Inner bearing for the output shaft of a small open gearbox in a model tank. Zero is the plate's gear side; positive is toward the gears.

- Plate: steel, 1.5 mm thick, with a reamed 9 mm hole.
- Shaft: a steel journal 4 mm across, ending at -3 mm. Its shoulder, 6 mm across, stands at 1.1 mm and may touch the bearing.
- Speed up to 333 rpm, both ways.
- Load across the shaft: about 50 N working, 80 N for a few seconds.
- Greased once at assembly; dust gets into the tank, so the journal's end should be covered.
- Must stay in the plate without further parts.
- 40,000 a year.

A blind bearing covers the journal's end and keeps the grease in, so I mould a small cap in acetal, which runs well on steel.

Its shank is 9.08 mm across and is pressed into the 9 mm hole from the gear side. It is 4.5 mm long, three times the plate's thickness, because the journal reaches 3 mm beyond the plate's face. A flange 12 mm across and 1 mm thick stops it on the plate and faces the shaft's shoulder with 0.1 mm of play.

The bore is 4.15 mm and ends 0.3 mm past the journal. A 1.5 mm hole in the end wall lets air and spare grease out as the shaft goes in.

The journal bears on about 3.3 mm of length: 50 / (4 × 3.3) = 3.8 MPa. That is high for continuous running in acetal, so wear at full load has to be tested.

The part in CadQuery (millimetres):

```python
"""Shaft cap."""

import cadquery as cq

PRESS = 0.04  # interference of the press fit, per side
CAP_SEAT = 9
JOURNAL_D = 4
JOURNAL_END = -3
CAP = (CAP_SEAT + 2 * PRESS, 4.5, 12, 1)  # shank diameter and length, flange diameter and thickness


def ring(profile):
    """A profile of (radius, z) turned about z."""
    return cq.Workplane("XZ").polyline(profile).close().revolve(360, (0, 0, 0), (0, 1, 0))


def bush_profile(sizes, bore, depth, lead=0.25):
    """A blind bush with an oil hole in its end: its flange stands on the plate at z = 0, its shank points to -z."""
    d, length, flange, thick = sizes
    outside = [(d / 2 - lead, -length), (d / 2, lead - length), (d / 2, 0), (flange / 2, 0), (flange / 2, thick), (bore / 2 + lead, thick), (bore / 2, thick - lead)]
    return outside + [(bore / 2, thick - depth), (0.75, thick - depth), (0.75, -length)]


cap = ring(bush_profile(CAP, JOURNAL_D + 0.15, CAP[3] - JOURNAL_END + 0.3, 0.4))

result = cap
```
